Cleaners pull hair off the robot's brush rollers every day, so the cap that holds a roller's free end must come off by hand.

Take the roller's axis at the end plate's inner face as datum, z outward, y up. The plate is 3 mm thick with a 62 mm hole, open below y −20, through which the 60 mm roller is drawn out, and has an M3 thread at y 40. In the roller sits a sealed bearing, bore 12, outside 21, width 5, its outer face at z −4 and the roller's end at z −2. The bearing stays with the roller and must slide on and off the cap, with 1.5 mm of end play toward it.

The load is about 20 N across the axis at 1,200 rpm. The floor lies at y −30; stay 5 mm above it. Water, detergent and grit are normal. Each robot has two: 4,000 a year.

Strength hardly matters here: 20 N on a stub this short gives less than 1 MPa. Fit and sliding do. Acetal takes up little water, slides well on the steel ring and moulds to close sizes, so the cap is one injection moulding.

A 61.6 mm plug centres the cap in the plate's hole with 0.2 mm all round. A 70 mm flange closes the gap outside. Since the plug takes the roller's load, a single ear with one M3 thumb screw is enough to keep the cap in and stop it turning.

The stub is 11.92 mm thick, so the bearing slips on by hand. Its shoulder stands at z −2.5, which leaves the 1.5 mm of end play, and its tip is bevelled to find the bore.

A 7 mm core hollows the stub and a recess 3 mm deep thins the middle, so that most walls stay near 3 mm and sink little. The lower edge is cut flat at y −24, 6 mm above the floor.

The part in FreeCAD (millimetres):

```python
"""Idler cap."""

import math
import FreeCAD as App
import Part
from FreeCAD import Vector

Z = Vector(0, 0, 1)
T = 3  # thickness of the end plate, and so of plug and flange
ROLLER_R = 30
ROLLER_PITCH = 80
BEARING_W = 5
IDLER_BORE = 12
IDLER_Z = -4
ROLLER_PLAY = 1.5
IDLER_EAR = (ROLLER_PITCH, 40)


def turned(profile):
    """Revolves (radius, z) corners about Z."""
    points = [Vector(r, 0, z) for r, z in profile]
    face = Part.Face(Part.makePolygon(points + points[:1]))
    return face.revolve(Vector(0, 0, 0), Z, 360)


def idler_cap_forms():
    """About the roller's axis; the stub points to -Z."""
    flange = Part.makeCylinder(35, T, Vector(0, 0, T))

    ear_end = IDLER_EAR[1] + 7
    corners = [Vector(x, y, T) for x, y in [(12, 28), (8, ear_end), (-8, ear_end), (-12, 28)]]
    ear = Part.Face(Part.makePolygon(corners + corners[:1])).extrude(Z * T)
    ear_corners = [e for e in ear.Edges if abs(e.CenterOfMass.x) > 7 and e.CenterOfMass.y > ear_end - 1]
    ear = ear.makeFillet(6, ear_corners)

    plug = Part.makeCylinder(ROLLER_R + 0.8, T)
    stub, shoulder, tip = IDLER_BORE / 2 - 0.04, IDLER_Z + ROLLER_PLAY, IDLER_Z - BEARING_W - 2.5
    pin = turned([(0, 0), (7.3, 0), (7.2, shoulder), (stub, shoulder), (stub, tip + 1), (stub - 1, tip), (0, tip)])

    outer = flange.multiFuse([ear, plug, pin]).removeSplitter()
    outer = outer.cut(Part.makeBox(100, 26, 11, Vector(-50, -50, -1)))
    outer = outer.cut(Part.makeCylinder(3.4 / 2, 10, Vector(0, IDLER_EAR[1], 0)))

    room = Part.makeCylinder(ROLLER_R - 2, T, Vector(0, 0, T))
    room = room.cut(Part.makeBox(80, 40, 3 * T, Vector(-40, -61, 0)))
    depth = T - IDLER_Z + BEARING_W
    bore = Part.makeCone(3.5, 3.5 - depth * math.tan(math.radians(0.5)), depth, Vector(0, 0, T), -Z)
    return outer, room.fuse(bore)


outer, room = idler_cap_forms()

result = outer.cut(room).removeSplitter()
Part.show(result)
```
